- Passes torque from a gearhead's shaft to a floating ring, which drives a wheel axle.
- Datum: the gearhead's front face, outward positive.
- Shaft: 14 mm, 28 long, with a 5 mm key whose top is 9 mm from the axis.
- Ring: bronze, from 1 to 8, bore 25, outside 46. A notch 8 wide, 38 long and 5.5 deep, closed at both ends, crosses its near face.
- The hollow axle surrounds the shaft: 24 bore, from 3 to a floor at 29. Up to 8.5 it is only two dogs, 7.9 wide and 34 across, which stand square to the near notch. It must never be touched.
- Offset between the two axes: up to 0.5 mm, with up to 10 mrad of tilt.
- Torque: 40 N m peak, both ways, at 8 rpm; greased.
- The gear motor is withdrawn with this piece on its shaft.
- Needed: four a year.

Room is tight: between a 14 mm shaft and a 24 mm bore, the sleeve can be 22 mm outside, leaving 1 mm all round for the 0.5 mm offset and for the tilt, which takes up to 0.3 mm more at the sleeve's end. The keyway leaves only 1.4 mm of wall at its corners, so I use 42CrMo4 bar bought hardened.

Sleeve and bore are turned in one chucking. The flange is then milled to two dogs, 34 mm across and 7.9 wide, which slide in the 8 mm notch. Each dog bears from the ring's bore to its own tip, 4.5 mm. At 40 N m that is 1.36 kN a dog, or about 65 MPa. Radii of 2 mm join the dogs to the sleeve.

The hub is 27.5 mm long and ends flush with the shaft, 1 mm short of the axle's floor. An M4 set screw keeps it there when the motor is pulled out.

The model, in CadQuery:

```python
"""Coupling hub. Keyed on the gearhead's shaft, and held flush with its end by a set screw. z runs outward, with the gearhead's front face at z = -10."""

import math
import cadquery as cq

EDGE = 0.3  # chamfer on the sleeve's outer end
GEAR_FACE = -10
GEAR_SHAFT_D, GEAR_SHAFT_L = 14, 28
GEAR_KEY = (5, 25, 4, 4)
KEY_PLAY = 0.3
FLOAT = 0.5  # across and along the axis
DOG_D, DOG_W, DOG_L, DOG_PLAY, DOG_ROOT_R = 34, 8, 5.5, 0.1, 2  # two dogs on the coupling hub, and two on the axle across them
COUPLING_HUB_D, COUPLING_BACK, COUPLING_END, SET_SCREW_Z = 22, GEAR_FACE + FLOAT, GEAR_FACE + GEAR_SHAFT_L, 8

width, _, seat, _ = GEAR_KEY
back = cq.Workplane("XY", origin=(0, 0, COUPLING_BACK))

dogs = (
    back.rect(2 * DOG_D, DOG_W - DOG_PLAY).extrude(DOG_L)
    .intersect(back.circle(DOG_D / 2).extrude(DOG_L))
    .union(back.circle(COUPLING_HUB_D / 2).extrude(DOG_L))
    .edges("|Z")
    .filter(lambda e: abs(math.hypot(e.Center().x, e.Center().y) - COUPLING_HUB_D / 2) < 0.01)
    .fillet(DOG_ROOT_R)
)

sleeve = back.circle(COUPLING_HUB_D / 2).extrude(COUPLING_END - COUPLING_BACK).faces(">Z").edges().chamfer(EDGE)

keyway = back.box(seat + width + KEY_PLAY, width, COUPLING_END - COUPLING_BACK, centered=(False, True, False))

set_screw = (
    cq.Workplane("XZ", origin=(0, COUPLING_HUB_D / 2, SET_SCREW_Z))
    .circle(4 / 2)
    .extrude(COUPLING_HUB_D / 2)
)  # M4

result = (
    sleeve.union(dogs)
    .faces("<Z")
    .workplane(origin=(0, 0, COUPLING_BACK))
    .cskHole(GEAR_SHAFT_D, GEAR_SHAFT_D + 1, 90)
    .cut(keyway)
    .cut(set_screw)
)
```
